In three joints of a powered arm prosthesis, this part carries the gear's torque through the output bearing to the next link. Heights run from the link's face, z = 0, into the drive.

- Link: centred by a 10 mm bore, held by six M4 screws on a 27 mm circle.
- O-ring: 39 mm inside, 1.5 mm cord; rubs on this part between z = 1.2 and 3.
- Bearing: inner ring 35 mm bore, from z = 3 to 8, with a picked shim of about 0.2 mm in front.
- Behind the ring: a 6 mm clamp disc, then the gear cup's 2.5 mm floor. Both have 10 mm bores and are held by six M3 screws and three 3 mm dowels on a 17 mm circle.
- Torque: the joint slips at 27 Nm; the gear can give 37 Nm.
- Greased inside, sweat outside.
- 15 a year.

Everything here is concentric, so I turn it from 7075-T6 bar and drill it on the mill. The strong alloy is for the threads, which have only the 8 mm thickness of the disc. Left bare, it pits in sweat and wears under the O-ring, so the O-ring's track and the front face get 0.025 mm of hard anodising, with all else masked. Half of it grows outward and makes the track 0.025 mm larger across, which the O-ring takes up.

One 39 mm collar, 2.8 mm high, does two jobs: its rim is the O-ring's track, and its back is the shoulder for shim and bearing. The seat behind it is 35.006 mm, a light press. In a plain corner between the two, a tool with a 0.2 mm nose would leave a fillet. The shim's 35.1 mm bore clears the seat by only 0.05 mm a side, so its edge would ride up by 0.07 mm. An undercut in the collar's back, right beside the seat, 0.5 mm wide and 0.2 mm deep, takes that fillet, and the shim lies flat. It doesn't go into the seat, which has to centre the thin shim. A 9.97 mm spigot stands out 2 mm in front to centre the link. Another runs 8 mm back, through the clamp disc and 2 mm into the cup's floor.

Six M3 screws at 4 kN each hold 6 x 4 kN x 0.15 x 8.5 mm = 30 Nm by friction, above the 27 Nm slip. If they do slip, three dowels take the gear's 37 Nm at 1.45 kN each, or 205 MPa of shear. Their holes are reamed to 2.99 mm for a press fit. The M4 holes stand in line with the dowels or midway between them, which leaves 1.5 mm of metal between them. Dowels and M3 holes stand 1.4 mm apart.

The part in CadQuery (millimetres):

```python
"""Output hub."""

import cadquery as cq

SLIP = 0.03
EDGE = 0.3
SEAT, DOWEL = 0.006, 0.01  # interference of a bearing's seats, k5 and M6, and of an m6 pin
DOWEL_D = 3
OUTPUT_CIRCLE = 27
FLEX_CIRCLE = 17
SPIGOT_D = 10
ROLLER_BEARING, ROLLER_Z = (35, 40.3, 46, 5), 3  # bore, inner ring, outside, width
ROLLER_END = ROLLER_Z + ROLLER_BEARING[3]
SHIM_T = 0.2
SEAL_D = 39  # the O-ring's track; it and the front face are hard anodised, 0.025 thick, and all else is masked
UNDERCUT_W, UNDERCUT_DEPTH = 0.5, 0.2  # takes the fillet that a tool's 0.2 nose leaves, so that the shim lies flat

spigot_r, seal_r = (SPIGOT_D - SLIP) / 2, SEAL_D / 2
r, back = (35 + SEAT) / 2, ROLLER_Z - SHIM_T  # where the bearing's seat meets the collar's back

hub = (
    cq.Workplane("XZ")
    .polyline([
        (0, -2),
        (spigot_r - EDGE, -2),
        (spigot_r, -2 + EDGE),
        (spigot_r, 0),
        (seal_r - EDGE, 0),
        (seal_r, EDGE),
        (seal_r, back - EDGE),
        (seal_r - EDGE, back),
        (r + UNDERCUT_W, back),
        (r + UNDERCUT_W, back - UNDERCUT_DEPTH),
        (r, back - UNDERCUT_DEPTH),
        (r, ROLLER_END - EDGE),
        (r - EDGE, ROLLER_END),
        (spigot_r, ROLLER_END),
        (spigot_r, 16 - EDGE),
        (spigot_r - EDGE, 16),
        (0, 16),
    ])
    .close()
    .revolve(360, (0, 0), (0, 1))
)

output_taps = cq.Workplane("XY").polarArray(OUTPUT_CIRCLE / 2, 0, 360, 6).circle(4 / 2).extrude(8)
flex_taps = cq.Workplane("XY").polarArray(FLEX_CIRCLE / 2, 30, 360, 6).circle(3 / 2).extrude(8)
# at 4 kN each the screws hold 30 Nm by friction; if they slip, the dowels carry the gear's 37 Nm at 205 MPa of shear
flex_dowels = cq.Workplane("XY").polarArray(FLEX_CIRCLE / 2, 0, 360, 3).circle((DOWEL_D - DOWEL) / 2).extrude(8)

result = hub.cut(output_taps).cut(flex_taps).cut(flex_dowels)
```
